This piece holds a stepper motor upright at the end of a small linear stage. The motor's shaft is an 8 mm lead screw that runs through the piece. Measure from the screw's axis and from the motor's mounting face.

The motor is NEMA 14: 35 mm square, with a 22 mm pilot 2 mm high and four M3 threads on a 26 mm square. The bed's step is 30 mm wide and 6.5 mm long, 23 mm below the axis, with a wall at its inner end. Two M3 screws come up through it, 16 mm apart and 3.8 mm from the motor face, standing 5.3 mm proud. Midway between them is a 3 mm dowel, 2 mm proud. The piece must be adjustable slightly sideways before tightening.

The carriage stops against the inner side, so nothing may project beyond 6.5 mm from the motor face. Thrust is up to 100 N either way along the screw. Dry indoor use; 3,000 a year.

A flat plate 6.5 mm thick fills the step and butts against its wall. I mill it from 6061-T6 bar. The pilot recess and the foot are cut in the same set-up, since the distance between them sets the screw's height.

The recess is 22.02 mm across and 2.3 mm deep, so the motor seats on its face and not on the pilot's end. A 10 mm hole clears the screw. Counterbores 3.7 mm deep sink the motor screws' 3 mm heads below the face where the carriage stops.

The plate is 35 mm wide for the motor, bevelled 2.5 mm a side down to the 30 mm foot. The foot has two M3 threads 6.5 mm deep and a 3.3 mm slot, which leaves 0.15 mm each side of the dowel for setting.

Thrust puts 100 × 23 = 2,300 N mm on the foot. Over the 2.4 mm from the screws to the foot's inner edge, that is 479 N a screw, or 95 MPa in an M3.

The part in build123d (millimetres):

```python
"""Motor plate."""

from math import radians, tan
from build123d import *

LEAD_IN = 0.3  # chamfer round both faces, and at the mouths of the bores, counterbores, threads and slot
M3 = 3
M3_DRILL = 2.5
M3_CLEAR = 3.4
M3_CBORE = 6
TAP_RUN_OUT = 1  # drilled depth under a blind thread
DRILL_POINT = 140
WIDTH = 30
STEP_Z, PLATE_T = 6, 6.5
FOOT_INSET = 3.8
FOOT_PITCH = 16
FOOT_THREAD = 6.5
DOWEL_SLOT_W, DOWEL_SLOT_DEPTH, DOWEL_SLOT_END = 3.3, 2.4, 3.4  # the step places the plate lengthwise; across, it has 0.15 a side to be set in line
AXIS_Z = 29
MOTOR_PLATE_R, SCREW_HOLE_D, MOTOR_CBORE_DEPTH = 2.5, 10, 3.7
PILOT_RECESS_D, PILOT_RECESS_DEPTH = 22.02, 2.3  # bored for the NEMA 14 pilot
FRAME = 35
FLANGE_PITCH = 26
FOOT_YS = (-FOOT_PITCH / 2, FOOT_PITCH / 2)
HANGING = (Align.CENTER, Align.CENTER, Align.MAX)


def corners(pitch_x, pitch_y):
    """The four places of a rectangular hole pattern."""
    return [(i * pitch_x / 2, j * pitch_y / 2) for i, j in ((-1, -1), (1, -1), (1, 1), (-1, 1))]


FLANGE_HOLES = corners(FLANGE_PITCH, FLANGE_PITCH)


def drill_point(d):
    return d / 2 / tan(radians(DRILL_POINT / 2))


def bore(d, depth):
    """A flat-bottomed or through hole with its lead-in."""
    Cylinder(d / 2, depth, align=HANGING, mode=Mode.SUBTRACT)
    Cone(d / 2, d / 2 + LEAD_IN, LEAD_IN, align=HANGING, mode=Mode.SUBTRACT)


def drilled(d, depth):
    """A blind hole that ends in the drill's point."""
    Cylinder(d / 2, depth, align=HANGING, mode=Mode.SUBTRACT)
    with Locations((0, 0, -depth)):
        Cone(0, d / 2, drill_point(d), align=HANGING, mode=Mode.SUBTRACT)


def tapped(depth):
    """A blind M3 thread."""
    bore(M3, depth)
    drilled(M3_DRILL, depth + TAP_RUN_OUT)


def counterbored(cbore_depth, depth, cbore_d=M3_CBORE, d=M3_CLEAR):
    bore(cbore_d, cbore_depth)
    Cylinder(d / 2, depth, align=HANGING, mode=Mode.SUBTRACT)


def dowel_slot():
    """Open toward the plate's inner face."""
    with BuildSketch() as slot:
        SlotCenterPoint((0, PLATE_T), (0, DOWEL_SLOT_END), DOWEL_SLOT_W)
    return slot.sketch


def plate_foot():
    """Two threads and the dowel's slot in a plate's foot. A plate lies on its outer face, with the screw's axis on Z and its foot toward -Y."""
    foot = Plane.XZ.offset(AXIS_Z - STEP_Z)
    with Locations(foot), Locations(*[(x, FOOT_INSET) for x in FOOT_YS]):
        tapped(FOOT_THREAD)
    extrude(foot * dowel_slot(), -DOWEL_SLOT_DEPTH, mode=Mode.SUBTRACT)
    extrude(foot.offset(-LEAD_IN) * dowel_slot(), LEAD_IN, taper=-45, mode=Mode.SUBTRACT)


def motor_plate_outline():
    """As wide as the motor; its foot is bevelled to the base's width."""
    with BuildSketch() as outline:
        with Locations((0, STEP_Z - AXIS_Z)):
            Rectangle(FRAME, AXIS_Z - STEP_Z + FRAME / 2, align=(Align.CENTER, Align.MIN))
        fillet(outline.vertices().group_by(Axis.Y)[-1], MOTOR_PLATE_R)
        chamfer(outline.vertices().group_by(Axis.Y)[0], (FRAME - WIDTH) / 2)
    return outline.sketch


with BuildPart() as plate:
    extrude(motor_plate_outline(), PLATE_T)
    chamfer(plate.edges().filter_by(Plane.XY), LEAD_IN)
    with Locations((0, 0, PLATE_T)):
        bore(SCREW_HOLE_D, PLATE_T)
        with Locations(*FLANGE_HOLES):
            counterbored(MOTOR_CBORE_DEPTH, PLATE_T)
    with Locations(Rot(180, 0, 0)):
        bore(PILOT_RECESS_D, PILOT_RECESS_DEPTH)
    plate_foot()

result = plate.part
```
